Job: the small half of a servo's first compound gear. A plastic wheel will be moulded round its lower end and drives it; it drives the second gear.

Zero is the face on which it rests, a fixed boss 2.4 mm across. It turns on a fixed, hardened 1.2 m6 dowel. A thrust washer, 2.5 across, lies on its top at 3.25 mm. The plastic wheel spans -0.75 to 1.15 mm and must neither slip nor creep along; it brings up to 19 mN·m with the motor stalled. The second gear's wheel has 43 teeth, module 0.2, 20°, at 5.6 mm centres, from 2.15 to 3.05 mm. The reduction there is about 3.6:1.

It runs greased, at up to 10,500 rpm, both ways. 10,000 a year. The shop hobs from module 0.3 up, and grinds no bore under 3 mm.

Twelve teeth against 43 give 3.6:1. At 1.22 mm working radius, 19 mN·m is about 15 N on the teeth, and the bore turns on a hardened pin, so I use 16MnCr5, case-hardened. Module 0.2 is below the shop's hobs; metal injection moulding forms the teeth and the collar together, and 10,000 a year can carry a mould.

The collar, 3.6 across and 0.4 thick, sits at the foot. It stands 0.34 mm proud of the tooth tips, so plastic closes over and under it and the wheel can't creep. The teeth begin right above it, and their lowest 0.75 mm lies inside the wheel and takes the torque.

The bore is 1.23, about 0.02 over the dowel. It can't be ground, so it is reamed before hardening. A lead-in at the foot helps it onto the pin. The rim between bore and tooth root is 0.42 mm.

The model, in FreeCAD:

```python
"""First pinion."""

import math
import FreeCAD as App
import Part
from FreeCAD import Vector

LEAD_IN = 0.2
MESH_2_MODULE, MESH_2_PINION = 0.2, 12
PRESSURE_ANGLE = 20
PINION_SHIFT, ADDENDUM, DEDENDUM, ROOT_ROUND = 0.4, 0.9, 1.25, 0.3  # in modules
FIRST_PINION_LENGTH = 3.25
KEY_COLLAR_D, KEY_COLLAR_T = 3.6, 0.4  # on the first pinion: it keys the moulded wheel on
PIN_PRESS = 0.01
RUNNING_PLAY = 0.02
MIDDLE_PIN_D = 1.2 + PIN_PRESS


def polar(radius, angle):
    return Vector(radius * math.cos(angle), radius * math.sin(angle), 0)


def involute(angle):
    return math.tan(angle) - angle


def tip_radius(module, teeth, shift):
    return module * (teeth / 2 + ADDENDUM + shift)


def spline(points):
    curve = Part.BSplineCurve()
    curve.interpolate(points)
    return curve.toShape()


def involute_teeth(module, teeth, shift, backlash, phase):
    """A spur gear's outline: involute flanks, radial under the base circle, and fully rounded roots."""
    pressure = math.radians(PRESSURE_ANGLE)
    base, root, tip = module * teeth / 2 * math.cos(pressure), module * (teeth / 2 - DEDENDUM + shift), tip_radius(module, teeth, shift)
    foot = root + ROOT_ROUND * module
    at_base = (math.pi / 2 + 2 * shift * math.tan(pressure) - backlash / module) / teeth + involute(pressure)
    flank = [(r, at_base - involute(math.acos(min(base / r, 1)))) for r in (foot + (tip - foot) * k / 5 for k in range(6))]
    pitch, edges = 2 * math.pi / teeth, []
    for middle in (pitch * (k + phase) for k in range(teeth)):
        rising, falling = ([polar(r, middle + side * half) for r, half in flank] for side in (-1, 1))
        edges += [spline(rising), Part.Arc(rising[-1], polar(tip, middle), falling[-1]).toShape(), spline(falling),
                  Part.Arc(falling[0], polar(root, middle + pitch / 2), polar(foot, middle + pitch - flank[0][1])).toShape()]
    return Part.Face(Part.Wire(edges))


def pinion_teeth(module, teeth):
    return involute_teeth(module, teeth, PINION_SHIFT, 0, 0.5)


def running_bore(pin_d, length, stock):
    """The bore by which a gear runs on its pin, with a lead-in at z = 0; stock is left for the reamer."""
    radius = (pin_d + RUNNING_PLAY) / 2 - stock
    lead_in = LEAD_IN + stock
    bore = Part.makeCylinder(radius, length - lead_in, Vector(0, 0, lead_in))
    return bore.fuse(Part.makeCone(radius + lead_in, radius, lead_in))


stock = 0

collar = Part.makeCylinder(KEY_COLLAR_D / 2, KEY_COLLAR_T)
teeth = pinion_teeth(MESH_2_MODULE, MESH_2_PINION).extrude(Vector(0, 0, FIRST_PINION_LENGTH - KEY_COLLAR_T))
teeth.translate(Vector(0, 0, KEY_COLLAR_T))
pinion = collar.fuse(teeth).removeSplitter()
pinion = pinion.cut(running_bore(MIDDLE_PIN_D, FIRST_PINION_LENGTH, stock))

result = pinion
Part.show(result)
```
